Pressed 2 mm to the right by a thumb, this button lets a tray's handle go; a closing handle must push it aside. Datum: x centreline, y from the front body's back, z mid-height.

- Handle: end flange leaning 10°, with eyes 4.4 high at z ±7. The strip to catch starts at y -10.3, outer face x 28.25.
- Guide: fixed 2 mm rod, x 31.6 to 51.6, y -13, z 0.
- Return spring: 5.2 outside, 4.3 bore, seated at x 49 on a fixed pad.
- Fixed post to stop against: x 35.4 to 41, z ±3.5, y -7.4 to -16.
- Opening in the front body: z ±11.5. The face follows the body's, from y -19.4 at x 31 out to y -22.2 near x 46.
- Guard slider in the face at x 46.3: 3 wide, neck 1.3, moves 2.4 down from z 9, clicks at both ends.

Thumb force is up to 10 N. 100,000 a year.

It slides on steel at every swap without grease, so I mould it in acetal.

Two hooks with tips at x 26.9 overlap the handle's strip by 1.35. The 2 mm stroke clears that with 0.65 to spare, and ramps of 20° let a closing handle push them aside.

The thumb presses well in front of the rod and would tilt a short guide. A sleeve of 4 mm therefore runs out to x 47 and gives 15.5 of guided length. It also carries the spring, and its end meets the pad after 2 mm. At rest the box's inner wall leans on the post.

The face curves outward, and with four ribs it gives the thumb a hold. A channel and a narrower slot take the slider, with two grooves behind for its click.

Walls are 1.5. The mould parts just behind the face, and one side slide forms the sleeve and both rod holes in line.

The model, in CadQuery:

```python
"""Release button."""

from math import radians, tan
import cadquery as cq

HALF_W = 52
HALF_H = 13.5
FRONT = -19.5
CATCH_Y = -10.3
WALL = 2
DRAFT = 0.6
IN_W = HALF_W - WALL
IN_H = HALF_H - WALL
INSIDE_R = 0.6
NOSE = (44.6, -22.2)
NOSE_R = 40
TRAVEL, BUTTON_HALF, BUTTON_WALL, BUTTON_X, BUTTON_BACK, BOX_X = 2, 11.4, 1.5, 31, -8, (31.5, 42.5)
ROD_SEAT_X = IN_W - 1  # a pad on the side wall grips the rod's knurl, seats the spring and stops the sleeve
SLEEVE_D, SLEEVE_END = 4, ROD_SEAT_X - TRAVEL
HOOK_TIP, HOOK_RAMP, RAMP_L, HOOK_Z, HOOK_W = (26.9, CATCH_Y - 0.1), 20, 4.7, 7, 2.4
HOOK = [HOOK_TIP, (HOOK_TIP[0] + RAMP_L * tan(radians(HOOK_RAMP)), HOOK_TIP[1] - RAMP_L), (BUTTON_X + 0.1, -17.9)]
RIBS, RIB_R, RIB_L = [34.2 + 2.8 * i for i in range(4)], 0.7, 16.5
ROD_D = 2
ROD_Y = -13
ROD_RUN = ROD_D + 0.2
SLIDER_X, SLIDER_W, NECK_W, SLIDE, PLAY = 46.3, 3, 1.3, 2.4, 0.15
SLIDER_Z = (SLIDE - IN_H - 0.1, 9)
NECK_TOP = -2
DETENT_Z = 7
DETENT = 0.55
GROOVE_W = 1.6
PAD_Y = -22.15
LIP_Y = (-21, -19.8)
BUTTON_END = (50.2, LIP_Y[1])
FACE_BACK = [BUTTON_END, (44.2, LIP_Y[1]), (42.9, -19), (BUTTON_X, -17.7)]


def lean(depth, draft=DRAFT):
    return abs(depth) * tan(radians(draft))


def drafted(xs, zs, root, tip, draft=DRAFT):
    """A block of xs by zs at y = root that narrows toward y = tip."""
    plane = cq.Plane(
        origin=(sum(xs) / 2, root, sum(zs) / 2),
        xDir=(1, 0, 0),
        normal=(0, 1 if tip > root else -1, 0),
    )
    return (
        cq.Workplane(plane)
        .rect(abs(xs[1] - xs[0]), abs(zs[1] - zs[0]))
        .extrude(abs(tip - root), taper=draft)
    )


button = drafted(BOX_X, (-BUTTON_HALF - 1, BUTTON_HALF + 1), FRONT + 0.3, BUTTON_BACK)
inside = BUTTON_HALF - BUTTON_WALL
button = button.cut(
    drafted((BOX_X[0] + BUTTON_WALL, BOX_X[1] - BUTTON_WALL), (-inside, inside), BUTTON_BACK + 1, FRONT - 1)
    .edges()
    .fillet(INSIDE_R)
)

ramp = cq.Workplane("XY").moveTo(BUTTON_X, FRONT + 0.1).radiusArc((NOSE[0], NOSE[1] + 0.3), NOSE_R)
ramp_edge = ramp.val()
face = (
    ramp.tangentArcPoint(BUTTON_END, relative=False)
    .polyline(FACE_BACK)
    .close()
    .extrude(BUTTON_HALF + 1, both=True)
)
button = button.union(face).intersect(
    drafted((0, 60), (-BUTTON_HALF, BUTTON_HALF), PAD_Y - 0.5, BUTTON_BACK)
)

for side in (-1, 1):
    hook = (
        cq.Workplane("XY")
        .polyline([*HOOK, (BOX_X[0] + 1, HOOK[-1][1]), (BOX_X[0] + 1, HOOK[0][1])])
        .close()
        .extrude(BUTTON_HALF, both=True)
        .intersect(
            drafted((0, 60), (side * HOOK_Z - HOOK_W / 2, side * HOOK_Z + HOOK_W / 2), FRONT, BUTTON_BACK)
        )
    )
    button = button.union(hook)

rib_points = [ramp_edge.positionAt((x - BUTTON_X) / (NOSE[0] - BUTTON_X)) for x in RIBS]
button = button.union(
    cq.Workplane("XY")
    .pushPoints([(p.x, p.y + RIB_R / 2) for p in rib_points])
    .circle(RIB_R)
    .extrude(RIB_L / 2, both=True)
)

# Channel, slot and two detent grooves for the slider
for width, back, top in ((SLIDER_W, LIP_Y[0], SLIDER_Z[1]), (NECK_W, LIP_Y[1], NECK_TOP + 0.3)):
    button = button.cut(
        cq.Workplane("XY", origin=(SLIDER_X, back - 2, top - 25))
        .box(width + 2 * PLAY, 2, 25, centered=(True, False, False))
    )
for z in (DETENT_Z, DETENT_Z - SLIDE):
    groove = [(LIP_Y[1], z - GROOVE_W / 2), (LIP_Y[1] - DETENT - 0.05, z), (LIP_Y[1], z + GROOVE_W / 2)]
    button = button.cut(
        cq.Workplane("YZ", origin=(SLIDER_X, 0, 0))
        .polyline(groove)
        .close()
        .extrude(SLIDER_W / 2 + PLAY, both=True)
    )

# A sleeve lengthens the guide on the rod, and carries the spring
length = SLEEVE_END - BOX_X[1] + BUTTON_WALL / 2
sleeve = cq.Solid.makeCone(
    SLEEVE_D / 2 + lean(length),
    SLEEVE_D / 2,
    length,
    pnt=cq.Vector(SLEEVE_END - length, ROD_Y, 0),
    dir=cq.Vector(1, 0, 0),
)
button = button.union(cq.Workplane(obj=sleeve)).cut(
    cq.Workplane("YZ", origin=(BOX_X[0], ROD_Y, 0))
    .circle(ROD_RUN / 2)
    .extrude(SLEEVE_END - BOX_X[0])
)

result = button
```
